Between the motor and the wheel of a cleaning robot, this gear takes the motor pinion's drive and hands it on, slower, to the next gear. It turns freely on a fixed, hardened 2.5 mm pin, between two thrust faces 7.8 mm apart.

Requirements, with heights from the lower thrust face:

- Driven by a brass pinion: 12 teeth, module 0.5, 20°, profile shift +0.3, from -0.95 to 3.55 mm, centres 13 mm apart.
- Drives a nylon gear: 46 teeth, module 0.5, 20°, no shift, from 3.65 to 7.25 mm, centres 15.75 mm apart.
- 1,500 rpm in both directions, peaks of 30 mN m, 1,000 hours with one greasing.
- 300,000 a year, at a low price.

The two centre distances settle the teeth: 2 × 13 / 0.5 − 12 = 40 on the wheel, shifted by −0.3 to suit the pinion, and 2 × 15.75 / 0.5 − 46 = 17 on the small gear.

Both are moulded as one piece in acetal. It runs well on brass, on steel and on nylon, where nylon on nylon would wear. One piece also needs no joint to carry the torque.

The wheel is 3 mm wide and lies within the pinion's length; the small gear is 4.5 mm wide and covers its 3.6 mm mate. Together they make 7.5 mm, which leaves 0.3 mm of end play. At the peak the small gear's teeth carry 30 / 4.25 = 7 N.

The wheel's lower face is cored 1.2 mm deep, to a web of 1.8 mm and a rim of 1.3 mm under the teeth, so that no thick section sinks and pulls the teeth out of round. The bore is 2.62 mm, 0.12 mm over the pin, with lead-ins at both ends.

CAD program (build123d, mm):

```python
"""First gear. z = 0 is its cored lower face, 0.15 mm above the lower thrust face when the end play is shared evenly."""

import math
from build123d import *

def polar(r, angle, about=(0, 0)):
    return about[0] + r * math.cos(math.radians(angle)), about[1] + r * math.sin(math.radians(angle))


DRAFT = 1  # moulded walls
CORE_DRAFT = 0.75  # the default in peg, which this gear doesn't use
PIVOT = (0, 0)
STAGES = [(0.5, 12, 40, 0.3), (0.5, 17, 46, 0), (0.6, 13, 42, 0.3), (0.8, 13, 27, 0.3)]
PRESSURE_ANGLE, BACKLASH, ROOT_FILLET = 20, 0.2, 0.38  # backlash and root fillet in modules
GEAR_FACES = [(3, 4.5), (3.6, 7), (5, 7.1)]  # wheel and pinion of each compound gear
GEAR_LEADS = [0.3, 0.3, 0.6]  # lead-in at both ends of each bore
GEAR_WEB = 1.8
GEAR_RIM = 1.3
GEAR_HUB = 2.6
GEAR_PLAY = 0.12
PINS = [(2.5, 14, 33.4), (2.5, 16, 30), (3, 22, 21.5)]  # ISO 8734: diameter, length, foot
ON_FLOOR = (Align.CENTER, Align.CENTER, Align.MIN)


def tan(angle):
    return math.tan(math.radians(angle))


def peg(at, d, z0, z1, angle=CORE_DRAFT):
    """A round boss or core pin, d across at z0, narrowing toward z1."""
    plane, high = Plane((*at, z0), x_dir=(1, 0, 0), z_dir=(0, 0, math.copysign(1, z1 - z0))), abs(z1 - z0)
    return Solid.make_cone(d / 2, d / 2 - high * tan(angle), high, plane) if angle else Solid.make_cylinder(d / 2, high, plane)


def mouth(at, d, z, way, lead=0.3):
    """The lead-in chamfer of a hole that starts at z and goes in that way."""
    return peg(at, d + 2 * lead, z, z + way * (lead + 0.1), 45)


def tip_r(module, teeth, shift):
    return module * (teeth / 2 + 1 + shift)


def root_r(module, teeth, shift):
    return module * (teeth / 2 - 1.25 + shift)


def toothed(module, teeth, shift):
    """A gear's outline, with a tooth on +x and half of the backlash taken off it. Each flank is an arc through the involute"""
    alpha, pitch = math.radians(PRESSURE_ANGLE), module * teeth / 2
    base, root, tip = pitch * math.cos(alpha), root_r(module, teeth, shift), tip_r(module, teeth, shift)
    involute = lambda a: math.tan(a) - a
    thick = module * (math.pi / 2 + 2 * shift * math.tan(alpha) - BACKLASH / 2)
    half = lambda r: math.degrees(thick / (2 * pitch) + involute(alpha) - involute(math.acos(min(1, base / r))))
    # the root fillet runs into the involute, or into a radial stretch under the base circle
    blend = ROOT_FILLET * module
    radial = root + blend < base
    foot = base if radial else math.hypot(base, math.sqrt((root + blend) ** 2 - base**2) - blend)
    flank = [foot, (foot + tip) / 2, tip]
    toe = half(foot) + math.degrees(blend / (root + blend))
    with BuildLine() as tooth:
        for side in (-1, 1):
            lowest = ThreePointArc(*(polar(r, side * half(r)) for r in flank))
            if radial:
                lowest = Line(*(polar(r, side * half(foot)) for r in (root + blend, foot)))
            TangentArc(lowest @ 0, polar(root, side * toe), tangent=-(lowest % 0))
        Line(*(polar(tip, side * half(tip)) for side in (-1, 1)))
        Line(polar(root, toe), polar(root, 360 / teeth - toe))
    return Face(Wire([edge.rotate(Axis.Z, 360 * k / teeth) for k in range(teeth) for edge in tooth.edges()]))


def wheel_of(stage):
    module, _, teeth, shift = STAGES[stage]
    return module, teeth, -shift


def pinion_of(stage):
    module, teeth, _, shift = STAGES[stage]
    return module, teeth, shift


k = 0

wide, long = GEAR_FACES[k]
with BuildPart() as gear:
    extrude(toothed(*wheel_of(k)), wide, dir=(0, 0, 1))
    add(peg(PIVOT, 2 * (root_r(*wheel_of(k)) - GEAR_RIM), 0, wide - GEAR_WEB, DRAFT), mode=Mode.SUBTRACT)
    add(peg(PIVOT, PINS[k][0] + 2 * GEAR_HUB, wide - GEAR_WEB, 0, DRAFT))
    extrude(Pos(0, 0, wide) * toothed(*pinion_of(k + 1)), long, dir=(0, 0, 1))
    bore = PINS[k][0] + GEAR_PLAY
    Cylinder(bore / 2, wide + long, align=ON_FLOOR, mode=Mode.SUBTRACT)
    add([mouth(PIVOT, bore, 0, 1, GEAR_LEADS[k]), mouth(PIVOT, bore, wide + long, -1, GEAR_LEADS[k])], mode=Mode.SUBTRACT)

result = gear.part
```
